Leads hang in loops behind an upright control box on a robot's turntable. The robot's arm swings past one side of the box and must not catch them. A guard is wanted on that side.

Datum: the lower of two existing box screws, on the box's arm-side face; x forward, z up.
- Screws: 2.9 mm thread, at (0, 0) and (−1, 13) mm.
- The box's rear edge is at about x = −23 mm.
- Leads leave that edge at z = −1, 15 and 78 mm, 22 mm behind the arm-side face, in bundles up to 5.5 mm thick. Those at z = −1 and 15 mm first rise, up to about z = 18 and 30 mm some 37 mm behind the edge, then sag. The one at z = 78 mm has both ends on the turntable, so it turns with the box.
- The arm passes 4 mm off the face. Screw heads are 2.4 mm high.
- Load: only the brush of a lead.
- Dry; five a year.

The arm leaves 4 mm beside the box, and the screw heads take 2.4 mm of it. A flat 1.2 mm plate brings the total to 3.6 mm, so there is no room for a fold toward the arm. Aluminium 5052 is stiff enough at that thickness for a lead's light touch.

I use the two screws already in the box, through 3.4 mm holes. Two screws also stop the plate from turning. From them it reaches about 40 mm behind the box's rear edge and forms a fence between the arm and the hanging leads. At 25 mm it would end 12 mm short of the place where the lower leads are highest. Near the box the free part also goes down to z = −22 mm, to cover the bundle that leaves at z = −1 mm and to give a cable tie its hold. From there its lower edge slopes up to about z = 10 mm at the rear. The leads sag mostly past the plate's rear end, and the fence does not guard them there.

The free part's top edge is at z = 35 mm over its whole length. With a top edge at z = 7 mm, the lead at z = 15 mm would leave 8 mm above it, open to the arm, and the bundle at z = −1 mm would rise over it before it sags. The higher of the two rises to z = 30 mm; even at the full 5.5 mm thickness its upper side is then at about z = 33 mm, 2 mm below the edge.

The lead at z = 78 mm leaves 43 mm above the fence. It turns with the box and needs no slack here, so I have it tied back instead of making the plate taller. It is drawn straight down behind the plate and held by a 2.5 mm cable tie through the 5 mm hole and round the plate's sloping rear edge, so that it crosses the lead, with the tie's head on the side away from the arm. On the arm's side the tie's band is about 1 mm thick, and stands out less than the screw heads.

The outline is laser cut, then tumbled and anodised. All corners have a 2 mm radius, so that a lead rubbing past finds no sharp point. The tie's 5 mm hole is cut with the outline.

The model, in FreeCAD:

```python
"""Cable guard. Under two of the box's screws; keeps the hanging leads out of the arm's way.

x and y here are the brief's x and z, with the datum screw at (148, 190); the face at z = 0 looks toward the arm.
"""

import math
import FreeCAD as App
import Part
from FreeCAD import Vector

M3_FREE = 3.4
BOX_SCREWS = [(151, 112), (148, 190), (147, 203), (161, 270.5)]
GUARD, GUARD_T, GUARD_HOLE = [(152, 208), (126, 208), (126, 225), (85, 225), (85, 200), (108, 168), (127, 169), (131, 185), (152, 185)], 1.2, (112, 182)


def outline(corners, radius):
    """A face with a closed outline through corners (x, y), each rounded to radius."""
    points = [Vector(x, y, 0) for x, y in corners]
    runs = []
    for before, p, after in zip(points[-1:] + points[:-1], points, points[1:] + points[:1]):
        u, v = (before - p).normalize(), (after - p).normalize()
        half = u.getAngle(v) / 2
        back = radius / math.tan(half)
        runs.append((p + u * back, p + (u + v).normalize() * (radius / math.sin(half) - radius), p + v * back))
    edges = []
    for run, following in zip(runs, runs[1:] + runs[:1]):
        edges.append(Part.Arc(*run).toShape())
        edges.append(Part.LineSegment(run[-1], following[0]).toShape())
    return Part.Face(Part.Wire(edges))


def rounds(points, diameter):
    return [Part.makeCylinder(diameter / 2, GUARD_T + 2, Vector(x, y, -1)) for x, y in points]


guard = outline(GUARD, 2).extrude(Vector(0, 0, GUARD_T))
guard = guard.cut(rounds(BOX_SCREWS[1:3], M3_FREE))
guard = guard.cut(rounds([GUARD_HOLE], 5))  # for the cable tie that holds the highest lead

result = guard
Part.show(result)
```
